- Joins the gear of a powered prosthetic elbow to the forearm. Heights count outward from the face on which the gear's cup seats.
- Gear cup: base bore 11 mm, seat 23 across, six M3 screws on a 17 circle, two 3 mm dowels at 9 mm radius midway between screws. Its 35.3 mm wall starts 0.2 below the seat.
- Output bearing 40 × 52 × 7: its inner ring sits on this part from -5.5 to +1.5.
- Motor shaft's nose bearing, 9 mm outside, from -4 to 0. It must float on a wave spring 0.5 high.
- Forearm plate: face at +5, centre hole 12.1, six M3 screws on a 27 circle, turned 30° from the cup's screws.
- The fixed housing's 52 mm bore ends at +4.5.
- Torque: 7 N m lasting, 14 N m peak.
- 10 a year.

Four neighbours must share one axis, so I turn the hub from 7075 and cut its seats round that axis. A thin tube, 10.98 outside and 9.01 inside, centres the cup and guides the nose bearing; its bore runs 0.5 deeper for the spring. The skirt under the output bearing is bored to 37, which clears the cup's wall by 0.9 a side. Round the 23 mm seat the face is sunk by 1, so the flexing part of the cup touches nothing.

At 14 N m the cup's six screws hold by friction: at 2.5 kN each, 6 × 2,500 × 0.15 × 8.5 mm = 19 N m. Should they loosen, each dowel takes 14 / (2 × 0.009) = 780 N, or 110 MPa in shear.

A 51.4 mm flange covers the bearing and turns 0.3 clear of the housing. A 12 mm spigot, 2 high, centres the forearm plate.

CAD program (CadQuery, mm):

```python
"""Output hub. z runs outward; the face on which the gear's cup seats, the brief's zero, lies at z = 24."""

import cadquery as cq

BREAK = 0.3  # edge break and lead-in
TIGHT = 0.02  # a hardened pin's hole is reamed so much under
BOND = 0.04  # on the diameter of a seat that takes retaining compound
SPLINE_SEAT = 5.5
CUP_L = 18.5
CUP_BOSS_D = 23
CUP_BORE = 11
CUP_PCD = 17
CUP_PIN_R = 9
CUP_PIN_D = 3
OUTPUT_BEARING, OUTPUT_BEARING_AT, HUB_SKIRT_BORE, HUB_SPIGOT_D, HUB_PCD = (40, 52, 7), 18.5, 37, 12, 27
NOSE_BEARING = (4, 9, 4)
NOSE_SPRING = (8.8, 7.2, 0.5)
NOSE_PLAY = 0.012
PLATE_IN = 29


def level(z):
    """The workplane at height z."""
    return cq.Workplane("XY", origin=(0, 0, z))


CUP_FACE = SPLINE_SEAT + CUP_L
OUTPUT_BEARING_TOP = OUTPUT_BEARING_AT + OUTPUT_BEARING[2]

nose = CUP_FACE - NOSE_BEARING[2]
plate = PLATE_IN - CUP_FACE

# bearing seat, shoulder, flange and spigot
hub = (
    level(OUTPUT_BEARING_AT)
    .circle((OUTPUT_BEARING[0] - BOND) / 2)
    .extrude(OUTPUT_BEARING[2])
    .faces("<Z").edges().chamfer(0.5)
    .faces(">Z").workplane()
    .circle((OUTPUT_BEARING[0] + 3.4) / 2)
    .extrude(1)
    .faces(">Z").workplane()
    .circle((OUTPUT_BEARING[1] - 0.6) / 2)
    .extrude(PLATE_IN - OUTPUT_BEARING_TOP - 1)
    .faces(">Z").edges().chamfer(BREAK)
    .faces(">Z").workplane()
    .circle(HUB_SPIGOT_D / 2)
    .extrude(2)
    .faces(">Z").edges().chamfer(0.5)
)

# skirt bore, around the nose and the cup's seat
hub = (
    hub
    .cut(level(OUTPUT_BEARING_AT).circle(HUB_SKIRT_BORE / 2).extrude(nose - OUTPUT_BEARING_AT))
    .cut(level(nose).circle(HUB_SKIRT_BORE / 2).circle((CUP_BORE - 0.02) / 2).extrude(CUP_FACE - nose))
    .cut(level(CUP_FACE).circle(HUB_SKIRT_BORE / 2).circle(CUP_BOSS_D / 2).extrude(1))
)

# nose bearing and its spring
hub = hub.cut(level(nose).circle((NOSE_BEARING[1] + NOSE_PLAY) / 2).extrude(CUP_FACE + NOSE_SPRING[2] - nose))

# cup screws, hub screws and cup pins
hub = (
    hub
    .cut(level(CUP_FACE).polarArray(CUP_PCD / 2, 0, 360, 6).circle(3 / 2).extrude(plate))
    .cut(level(CUP_FACE).polarArray(HUB_PCD / 2, 30, 360, 6).circle(3 / 2).extrude(plate))
    .cut(level(CUP_FACE).polarArray(CUP_PIN_R, 30, 360, 2).circle((CUP_PIN_D - TIGHT) / 2).extrude(plate))
)

result = hub
```
